In a 12 V relay unit this conductor joins two plug pins and takes their 10 A to a circuit board. The datum is the inner face of the pin carrier (z = 0), on the column's centre line (x = 0). The two pins have 2.5 mm tails at y = 12 and y = 2, with 3.5 mm shoulders at z = 0. A third pin at y = -12 belongs to another circuit; its rivet reaches z = 1.6, and its own conductor stands at x = -3.7 and beyond. The board's top face is at y = -12.8. It is 1.6 mm thick and has a slot 3.0 mm long in x and 1.2 mm wide, centred at z = 6. Relay parts begin at z = 7.5, and the next column is 9 mm away. Either pin may be pulled outwards with 50 N, which must not reach the solder. Three go in each unit, 150,000 a year.

A strip of 0.8 mm brass, punched and bent in a progressive die and then tinned, carries the current and solders well. It lies flat over both pins, with 2.6 mm holes for their tails. Riveted there, it spreads a pull over the carrier before any of it can reach the board.

At y = -3 the strip turns up, and it then runs towards the board at z = 6. That leaves 4 mm of air above the third pin's rivet. The bends have an inside radius of 0.8 mm, equal to the thickness.

The strip is 5.2 mm wide, which keeps 1.1 mm from the third pin's conductor. Near the board it tapers to a 3.6 mm shoulder that seats on the top face and sets the height. A 2.4 mm leg goes through the slot and stands out 0.7 mm for the solder. The leg is the narrowest section: 10 A in 1.9 mm² is 5.2 A/mm², over a length of only 2.3 mm.

CAD program (FreeCAD, mm):

```python
"""Long link.

Here z = 0 is the pin carrier's outer face, so every z is 3 mm (BASE_T) more than from the brief's datum, the inner face.
"""

import math

import FreeCAD as App
import Part
from FreeCAD import Vector

BASE_T = 3
ROWS = (12, 2, -12)
TAIL_HOLE = 2.6
BOARD_Y = -12.8
STRIP_T = 0.8
STRIP_R = 0.8
LEG_W = 2.4
LEG_L = 2.3
LINK_W, LINK_STEP_Y, LINK_X, SHOULDER_W, LINK_TAPER = 5.2, -3, 9, 3.6, 2


def outline(corners):
    """A face from corners (x, y) or (x, y, radius)."""
    points = [Vector(c[0], c[1], 0) for c in corners]
    corner_arcs = []
    ends = []  # where the outline reaches and leaves each corner
    for i, corner in enumerate(corners):
        p = points[i]
        if len(corner) == 2:
            corner_arcs.append([])
            ends.append((p, p))
            continue
        radius = corner[2]
        back = (points[i - 1] - p).normalize()
        ahead = (points[(i + 1) % len(points)] - p).normalize()
        inward = (back + ahead).normalize()
        half = back.getAngle(ahead) / 2
        start = p + back * (radius / math.tan(half))
        end = p + ahead * (radius / math.tan(half))
        middle = p + inward * (radius / math.sin(half) - radius)
        corner_arcs.append([Part.Arc(start, middle, end).toShape()])
        ends.append((start, end))
    edges = []
    for i, arc in enumerate(corner_arcs):
        edges.append(Part.LineSegment(ends[i - 1][1], ends[i][0]).toShape())
        edges += arc
    return Part.Face(Part.Wire(edges))


def mirrored(half):
    """Corners on the +x side, and their mirror images."""
    return half + [(-x, *rest) for x, *rest in half[::-1]]


def leg(x, y, width=LEG_W):
    """Corners of a solder leg that hangs from a shoulder at y."""
    return [(x - width / 2, y), (x - width / 2, y - LEG_L, 0.4), (x + width / 2, y - LEG_L, 0.4), (x + width / 2, y)]


TAIL_Y = ROWS[0] + LINK_W / 2
TIP_Y = BOARD_Y - LEG_L

# The edge of the bent strip, as (y, z) corners
edge = [
    (TAIL_Y, BASE_T),
    (LINK_STEP_Y - STRIP_T / 2, BASE_T, STRIP_R + STRIP_T),
    (LINK_STEP_Y - STRIP_T / 2, LINK_X - STRIP_T / 2, STRIP_R),
    (TIP_Y, LINK_X - STRIP_T / 2),
    (TIP_Y, LINK_X + STRIP_T / 2),
    (LINK_STEP_Y + STRIP_T / 2, LINK_X + STRIP_T / 2, STRIP_R + STRIP_T),
    (LINK_STEP_Y + STRIP_T / 2, BASE_T + STRIP_T, STRIP_R),
    (TAIL_Y, BASE_T + STRIP_T),
]
strip = outline(edge).extrude(Vector(0, 0, LINK_W))
# Turn x to y, y to z and z to x
strip.Placement = App.Placement(Vector(-LINK_W / 2, 0, 0), App.Rotation(Vector(1, 1, 1), 120))

side = [(SHOULDER_W / 2, BOARD_Y), (LINK_W / 2, BOARD_Y + LINK_TAPER), (LINK_W / 2, TAIL_Y, 1)]
blank = outline(mirrored(side) + leg(0, BOARD_Y)).extrude(Vector(0, 0, 2 * LINK_X))
link = strip.common(blank)
for y in ROWS[:2]:
    link = link.cut(Part.makeCylinder(TAIL_HOLE / 2, 2 * LINK_X, Vector(0, y, 0)))

result = link.removeSplitter()
Part.show(result)
```
